- The inertia of an accelerometer: as the housing shakes, this part bends a piezo disc, which gives the signal.
- Disc: 25 mm wide and 1.5 mm thick, clamped at its centre between a 7 mm stem behind and a 7 mm washer in front. It must stay free to bend out to at least 20 mm diameter.
- Datum: the disc's rear face, on its axis; front is positive.
- Mass wanted: at least 35 g, with its centre of gravity in the disc's mid-plane, or sideways shaking would bend the disc too.
- Room: a cavity 32 mm wide, from -8.5 to +16.5 mm. A screw head and two leads stand in front of the disc's middle.
- A strong magnet lies beyond the front end of the cavity.
- Still, dry air; 1,600 a year.

Much mass in little room, beside a magnet: that points to brass C360, which is dense and isn't attracted. A steel ring would be pulled by the magnet and bend the disc.

The part is a ring, turned and bored, 30 mm outside, with 1 mm of air round it. It is bonded to the disc's rim. A 25.1 mm bore from the front centres the disc on a ledge; behind the ledge the bore is 21 mm, so only the outer 2 mm of the disc are held and its middle can bend.

The ring reaches 7 mm behind the disc's rear face and 11 mm in front of it. The rear part is thicker in section, so it is shorter. This puts the centre of gravity 0.8 mm in front of the rear face, against 0.75 mm for the disc's mid-plane. The volume of 4,840 mm³ weighs 41 g.

The part in FreeCAD (millimetres):

```python
"""Sensor mass."""

import FreeCAD as App
import Part
from FreeCAD import Vector

BREAK = 0.4
DISC_D = 25
MASS_D = 30
MASS_BORE = 21
MASS_H = 18
MASS_LEDGE = 7


def boss(d, z0, z1):
    return Part.makeCylinder(d / 2, z1 - z0, Vector(0, 0, z0))


def bore(shape, d, z0, z1):
    return shape.cut(boss(d, z0, z1))


top = MASS_H - MASS_LEDGE
p = boss(MASS_D, -MASS_LEDGE, top)
p = p.makeChamfer(BREAK, [e for e in p.Edges if isinstance(e.Curve, Part.Circle)])
p = bore(p, DISC_D + 0.1, 0, top)
p = bore(p, MASS_BORE, -MASS_LEDGE, top)

result = p
Part.show(result)
```
